- Housing of the drive that swings a running robot's leg sideways. It holds motor and gears in line, and sheds their heat.
- Depths run from the mounting face, along the drive's axis.
- Output bearing: 76 mm outside, 8 wide, standing 1 mm proud.
- Ring gear: 86 mm, from 8.5 to 24.5, with four round keys of 8 mm that reach 1.2 mm beyond it.
- Front bearing shield: 92.5 mm, behind the gear.
- Stator: 94 mm, from 28.5 to 41.5, with one such key.
- Rear shield and cover: 95 mm, from 44 to the housing's end at 46.5.
- Mounting plate: eight M4 screws on 96 mm, entering 7 mm. Cover: four M3 on 100.5 mm, entering 5 mm.
- The housing lies in a cradle 106.8 mm across.
- Torque: 165 N m peak. Open to air and splashes.
- 100 a year.

All the seats share one axis and grow towards the rear, apart from the bearing's, which opens to the front. The housing is therefore turned from 7075, then milled for the key pockets and drilled. A 1.5 mm lip between bearing and ring gear stops both.

The outside is 106 mm, which leaves a 6 mm wall round the stator. The front face stands back 0.15 mm, so the mounting plate clamps the bearing's ring before it touches the housing. At peak torque each M4 screw passes 165,000 / 48 / 8 = 430 N.

Eight grooves, 2 mm wide and 0.8 deep, add about 27% to the outer surface for cooling. They start 12 mm from the mounting face, beyond the ends of the M4 holes. The last one crosses the M3 cover holes and leaves only 0.45 mm of metal over them, so groove depth is a size to inspect.

Anodising protects the outside.

The part in CadQuery (millimetres):

```python
"""Finned housing."""

import math
import cadquery as cq

RING_PLAY = 0.02
PITCH = {2: 0.4, 2.5: 0.45, 3: 0.5, 4: 0.7, 5: 0.8, 6: 1, 8: 1.25}


def chamfered(*corners):
    """A profile of (diameter, z) from corners that may carry a chamfer as a third number."""
    profile = []
    for k, (d, z, *size) in enumerate(corners):
        for other in (corners[k - 1], corners[(k + 1) % len(corners)]) if size else ():
            share = size[0] / math.hypot((other[0] - d) / 2, other[1] - z)
            profile.append((d + (other[0] - d) * share, z + (other[1] - z) * share))
        profile += [] if size else [(d, z)]
    return profile


def tap(d, depth, z, way, circle, count, start):
    """Tapped holes: blind with room for the tap's lead. They run from height z along way, 1 up or -1 down."""
    pitch = PITCH[d]
    thread, core = depth + 1.5 * pitch, d - pitch
    places = cq.Workplane("XY", origin=(0, 0, z)).polarArray(circle / 2, start, 360, count)
    return places.circle(d / 2).extrude(way * thread).union(
        places.circle(core / 2).extrude(way * (thread + 2 * pitch), combine=False)
    )


PILOT = 1
WINDING = 2
WEB = 1.5
NIP = 0.15  # the housing stands back from its plate by more than the output bearing's width may lack, so the plate clamps the outer ring first
LUG_D, LUG_REACH, LUG_LENGTH = 8, 1.2, 4  # key the ring gear and the stator to the housing
FIN_PITCH, FIN_GROOVE, FIN_DEPTH = 4, 2, 0.8

# The mounting face is z = 0, the output looks to +z
d = 106
roller = (60, 76, 8)  # crossed roller bearing: bore, outside, width
gear = (76.8, 86, 16)  # ring gear: pitch diameter, outside, width
motor = (74, 94, 13)  # stator: bore, outside, stack
mount = (4, 96, 8)  # thread, circle, count
cover_thread = 3

race = (roller[0] + roller[1]) / 2
roller_back = PILOT - roller[2]
gear_front = roller_back - 1.5
gear_back = gear_front - gear[2]
iron_front = gear_back - WEB - 0.5 - WINDING
iron_back = iron_front - motor[2]
shield_front = iron_back - WINDING - 0.5
shield_back = shield_front - WEB
back = shield_back - PILOT
front_seat = motor[1] - 1.5
rear_seat = motor[1] + 1


def fin_grooves(first, last):
    """The upper edges of the cooling grooves between two heights."""
    return [first - k * FIN_PITCH for k in range(int((first - last) / FIN_PITCH))]


seat, lip = roller[1] + RING_PLAY, race + 2
housing_profile = chamfered(
    (seat, -NIP, 0.3), (d, -NIP, 0.4), (d, back, 0.3), (rear_seat, back, 0.3),
    (rear_seat, shield_front), (motor[1], shield_front),
    (motor[1], iron_front), (front_seat, iron_front, 0.3),
    (front_seat, gear_back), (gear[1], gear_back, 0.3),
    (gear[1], gear_front), (lip, gear_front), (lip, roller_back), (seat, roller_back),
)

housing = (
    cq.Workplane("XZ")
    .polyline([(diameter / 2, z) for diameter, z in housing_profile])
    .close()
    .revolve(360, (0, 0, 0), (0, 1, 0))
)

lugs = (
    cq.Workplane("XY", origin=(0, 0, gear_back))
    .polarArray(gear[1] / 2 + LUG_REACH - LUG_D / 2, 0, 360, 4)
    .circle(LUG_D / 2)
    .extrude(LUG_LENGTH)
)
stator_lug = (
    cq.Workplane("XY", origin=(0, 0, back))
    .center(motor[1] / 2 + LUG_REACH - LUG_D / 2, 0)
    .circle(LUG_D / 2)
    .extrude(iron_back + LUG_LENGTH - back)
)
housing = housing.cut(lugs).cut(stator_lug)

thread, circle, count = mount
housing = housing.cut(tap(thread, 2 * thread + 4 - 5, 0, -1, circle, count, 90 + 180 / count))
housing = housing.cut(tap(cover_thread, 8 - 3, back, 1, (d + rear_seat) / 2, 4, 45))

HOUSING_FINS = fin_grooves(-12, back)

for z in HOUSING_FINS:
    groove = (
        cq.Workplane("XY", origin=(0, 0, z - FIN_GROOVE))
        .circle(d / 2 + 1)
        .circle(d / 2 - FIN_DEPTH)
        .extrude(FIN_GROOVE)
    )
    housing = housing.cut(groove)

result = housing
```
